- Two side plates, 39 mm apart, carry a belt pulley between them on a fixed axle. This part keeps one plate off the pulley's bearing, and there is one at each end.
- Datum: the plate's inner face. The axle is 10 mm in diameter and starts there.
- The bearing's inner ring starts at 4.5 mm. It is 15.1 mm across; the seal and the turning outer ring lie beyond that.
- The plate has a lengthwise slot 5.5 mm wide, in which the axle is shifted to tension the belt. An M5 screw then clamps plate, collar and bearing together with about 3 kN.
- The robot works in dust and mud.
- Yearly need: 40.

The clamp must pass from plate to inner ring without touching the seal. A plain turned ring does that. I make it 14 mm outside, inside the ring's 15.1 mm, and 10.1 mm in the bore to slide on the axle. The length is the gap itself, 4.5 mm, faced after parting off so that both ends are square.

The outside also matters at the plate. The axle's end alone would bear on narrow strips beside the 5.5 mm slot, and the collar widens that grip.

With 0.4 mm lead-ins the end faces run from 10.9 to 13.2 mm, or 44 mm², of which the slot leaves at least 30 mm² bearing. Even if the collar took the whole 3 kN, that would be 100 MPa, which 6061 bears easily. Steel would only add weight at the flipper's tip.

The part in build123d (millimetres):

```python
"""Axle collar."""

from collections import namedtuple
from build123d import *

PULLEY_W = 30
FLIPPER_T, INNER_Y, OUTER_Y = 3, 180, 222
FLIPPER_SPAN = OUTER_Y - INNER_Y - FLIPPER_T
LEAD_IN = 0.4
Round = namedtuple("Round", "outside inside", defaults=((),))


def stepped(steps, side):
    """The line (r, z) along the outside (side 1) or the bore (side -1) of a turned piece, with a lead-in at each end."""
    line = [(d / 2, z) for d, *span in steps for z in span]
    (r0, z0), (r1, z1) = line[0], line[-1]
    first = [(r0 - side * LEAD_IN, z0), (r0, z0 + LEAD_IN)] if r0 else []
    last = [(r1, z1 - LEAD_IN), (r1 - side * LEAD_IN, z1)] if r1 else []
    return (first or line[:1]) + line[1:-1] + (last or line[-1:])


def turned(shape):
    inside = shape.inside or [(0, shape.outside[0][1], shape.outside[-1][2])]
    with BuildSketch(Plane.XZ) as half:
        Polygon(*stepped(shape.outside, 1), *reversed(stepped(inside, -1)), align=None)
    revolve(half.sketch, Axis.Z)


def ring(d, bore, length):
    return Round([(d, 0, length)], [(bore, 0, length)])


COLLAR_L = (FLIPPER_SPAN - PULLEY_W) / 2
AXLE_COLLAR = ring(14, 10.1, COLLAR_L)
shape = AXLE_COLLAR

with BuildPart() as piece:
    turned(shape)

result = piece.part
```
